This gear is the last step of a ball launcher's feed drive, turns at up to 57 rpm either way with 0.7 N m at most, and passes that on to a pickup wheel. Its mate is a pinion of 12 teeth, module 0.8, 20 degrees, profile shift +0.3, 36.8 mm away and 4.5 mm long; from the pinion's front end, a fixed plastic shaft begins 9 mm behind with a diameter of 9.0 mm and narrows to 8.4 mm at 18.7 in front, and the pickup wheel's hexagonal socket narrows evenly from 13.0 mm across flats at its mouth, 6.1 mm in front, to 12.7 mm at its floor, 19 mm in front. The drive is greased and runs indoors, and 5,000 gears a year are wanted.

A centre distance of 36.8 mm at module 0.8 gives 92 teeth in all, so the gear has 80. Its profile shift is −0.3, the reverse of the pinion's, which keeps that distance.

The peak torque is 700 / 32 = 22 N at the teeth. With a 4 mm face and a form factor of 0.4 that is 17 MPa, which moulded nylon 6 takes. Nylon also runs well on the greased shaft, so there is no separate bearing. The bore follows the shaft's taper with 0.25 mm of play, and the long hub, 27.6 mm from end to end, keeps the gear from tipping.

In front the hub is a hexagon that drives the wheel without a key or screw. It narrows from 13 mm across flats at the gear to 12.6 at its end, and so follows the socket's taper with 0.12 mm of play; about 2 mm of wall is left round the bore. Behind, a 14 mm hub bears on the shaft's plate. The web is thinned by 0.8 mm on each side, so that it cools with the rim.

The part in FreeCAD (millimetres):

```python
"""Main gear, about its own axis along y. Its front looks toward -y, and the pinion's front end lies at y = 77.5."""

import math
import FreeCAD as App
import Part
from FreeCAD import Vector

WALL = 2.5
RIB_DRAFT = 0.6
MODULE, SHIFT, BACKLASH = 0.8, 0.3, 0.14
MAIN_TEETH = 80
FRONT_GEARS_Y = 77.5
FACE = 4
RUN = 0.25
PLATE_Y = 86.5
SHAFT_D = 9
HUB_FLATS = 13
WHEEL_WEB_Y = 56


def polar(radius, angle, y):
    return Vector(radius * math.cos(math.radians(angle)), y, radius * math.sin(math.radians(angle)))


def rise(run, angle):
    return run * math.tan(math.radians(angle))


def post(y, d, amount, angle=RIB_DRAFT):
    """Round boss, d across at y, that narrows by the angle; a positive amount goes toward the front."""
    tip = d / 2 - rise(abs(amount), angle)
    return Part.makeCone(d / 2, tip, abs(amount), Vector(0, y, 0), Vector(0, -math.copysign(1, amount), 0))


def drafted_hexagon(y, flats, amount, angle):
    """Hexagon, flats across at y, that runs toward the front with its sides leaning in by the angle."""
    def corners(apothem, at_y):
        return [polar(apothem / math.cos(math.pi / 6), 60 * i, at_y) for i in range(6)]

    root = corners(flats / 2, y)
    tip = corners(flats / 2 - rise(amount, angle), y - amount)
    outlines = [root + root[:1], tip + tip[:1]]
    for i in range(6):
        outlines.append([root[i - 1], root[i], tip[i], tip[i - 1], root[i - 1]])
    return Part.Solid(Part.Shell([Part.Face(Part.makePolygon(points)) for points in outlines]))


def gear_outline(teeth, shift, y):
    """Involute teeth, 20 degrees; the first tooth points along x."""
    pitch, pressure = MODULE * teeth / 2, math.radians(20)
    base, root, tip = pitch * math.cos(pressure), pitch + MODULE * (shift - 1.25), pitch + MODULE * (shift + 1)
    on_pitch = (MODULE * (math.pi / 2 + 2 * shift * math.tan(pressure)) - BACKLASH / 2) / (2 * pitch)

    def involute(a):
        return math.tan(a) - a

    def half(r):
        return math.degrees(on_pitch + involute(pressure) - involute(math.acos(min(base / r, 1))))

    def at(r, side, tooth):
        return polar(r, 360 * tooth / teeth + side * half(r), y)

    middle, edges = (root + tip) / 2, []
    for k in range(teeth):
        edges.append(Part.Arc(at(root, -1, k), at(middle, -1, k), at(tip, -1, k)).toShape())
        edges.append(Part.LineSegment(at(tip, -1, k), at(tip, 1, k)).toShape())
        edges.append(Part.Arc(at(tip, 1, k), at(middle, 1, k), at(root, 1, k)).toShape())
        edges.append(Part.LineSegment(at(root, 1, k), at(root, -1, k + 1)).toShape())
    return Part.Face(Part.Wire(edges))


def make_main_gear():
    rear, end = PLATE_Y - 0.2, WHEEL_WEB_Y + WALL + 0.2
    gear = gear_outline(MAIN_TEETH, -SHIFT, FRONT_GEARS_Y).extrude(Vector(0, FACE, 0))
    for y, amount in ((FRONT_GEARS_Y, -0.8), (FRONT_GEARS_Y + FACE, 0.8)):
        recess = post(y, MODULE * MAIN_TEETH - 8, amount, 10).cut(post(y, 18, amount, -10))
        gear = gear.cut(recess)
    gear = gear.fuse(post(FRONT_GEARS_Y + FACE, SHAFT_D + 5, FRONT_GEARS_Y + FACE - rear))
    # the hexagon drives the pickup wheel
    gear = gear.fuse(drafted_hexagon(FRONT_GEARS_Y, HUB_FLATS, FRONT_GEARS_Y - end, RIB_DRAFT))
    gear = gear.removeSplitter()
    gear = gear.makeChamfer(0.4, [e for e in gear.Edges if e.CenterOfMass.y < end + 0.01])
    gear = gear.cut(post(PLATE_Y, SHAFT_D + RUN, PLATE_Y - end + 1))
    gear = gear.cut(post(rear, SHAFT_D + RUN + 1, 1, 45))
    return gear


result = make_main_gear()
Part.show(result)
```
